Past the last solar module of a row, a cleaning robot rolls onto two short rails and turns back. Two of these pieces join the rails, which are 30 mm slotted profiles with their inner faces 1,674 mm apart, and rest on the row's two purlins. From the middle between the rails, the purlins lie 600 mm to either side. Their 4 mm flanges are 30 mm below the rails' top, each with a 6.6 mm hole under the piece. The robot's wheels press each end down with up to 100 N, and the ends may give 5 mm. It stays outdoors for years. 1,000 are needed annually.

The flanges lie exactly one 30 mm profile below the rails' top, so a tie of the same height rests on them and ends flush with the rails. Sawn to 1,674 mm, it also sets their distance.

The ends overhang the purlins by 237 mm, and the wheels roll on the rails' middle, 15 mm further out. At the purlins 100 N thus bends the tie with 25,200 N mm. Counting only the lips of the top and bottom slots (17,100 mm⁴, 1,140 mm³), the stress is 22 MPa and each end sinks 3.4 mm, within the 5 mm allowed. The whole section does better.

Slotted 6063 profile needs no further work. Nuts in its bottom slot meet the purlins' holes wherever the installer finds them, and corner brackets bolt into the side slots at the rails. A plain tube would need holes drilled to match each site.

CAD program (FreeCAD, mm):

```python
"""Return tie. It runs along Z, from one rail's inner face at Z = 0 to the other's; the middle between the rails is at half its length."""

from math import sqrt
import FreeCAD as App
import Part
from FreeCAD import Vector

CELL = 30
SLOT_W, SLOT_LIP, SLOT_ROOM, SLOT_DEPTH, SLOT_WEB = 8.2, 2, 16.5, 9.2, 2
CORE_D, CORNER_HOLE_D, CORNER_HOLE_AT, PROFILE_R = 6.8, 4.2, 11.6, 2
SPAN = 1760  # between the plates at the robot's two ends
WHEEL_Y = -28
RAIL_Y = SPAN / 2 + WHEEL_Y
MODULE_L = 2 * RAIL_Y + CELL


def profile_section():
    """30 x 30 slotted profile."""
    face, floor, web = CELL / 2, CELL / 2 - SLOT_DEPTH, SLOT_WEB / sqrt(2)
    half = [(face, SLOT_W / 2), (face - SLOT_LIP, SLOT_W / 2), (face - SLOT_LIP, SLOT_ROOM / 2), (SLOT_ROOM / 2 + web, SLOT_ROOM / 2), (floor, floor - web)]
    slot = [(u, -v) for u, v in half] + half[::-1]

    # one side with its slot and the rounded corner after it
    flat = face - PROFILE_R
    middle = flat + PROFILE_R / sqrt(2)
    side = Part.makePolygon([Vector(u, v, 0) for u, v in [(face, -flat)] + slot + [(face, flat)]])
    corner = Part.Arc(Vector(face, flat, 0), Vector(middle, middle, 0), Vector(flat, face, 0)).toShape()
    edges = []
    for turn in (0, 90, 180, 270):
        edges += [e.rotated(Vector(0, 0, 0), Vector(0, 0, 1), turn) for e in side.Edges + [corner]]
    outline = Part.Wire(edges)

    holes = [Part.Wire(Part.makeCircle(CORE_D / 2))]
    for x in (-CORNER_HOLE_AT, CORNER_HOLE_AT):
        for y in (-CORNER_HOLE_AT, CORNER_HOLE_AT):
            holes.append(Part.Wire(Part.makeCircle(CORNER_HOLE_D / 2, Vector(x, y, 0))))
    return Part.makeFace([outline] + holes, "Part::FaceMakerBullseye")


result = profile_section().extrude(Vector(0, 0, MODULE_L - 2 * CELL))
Part.show(result)
```
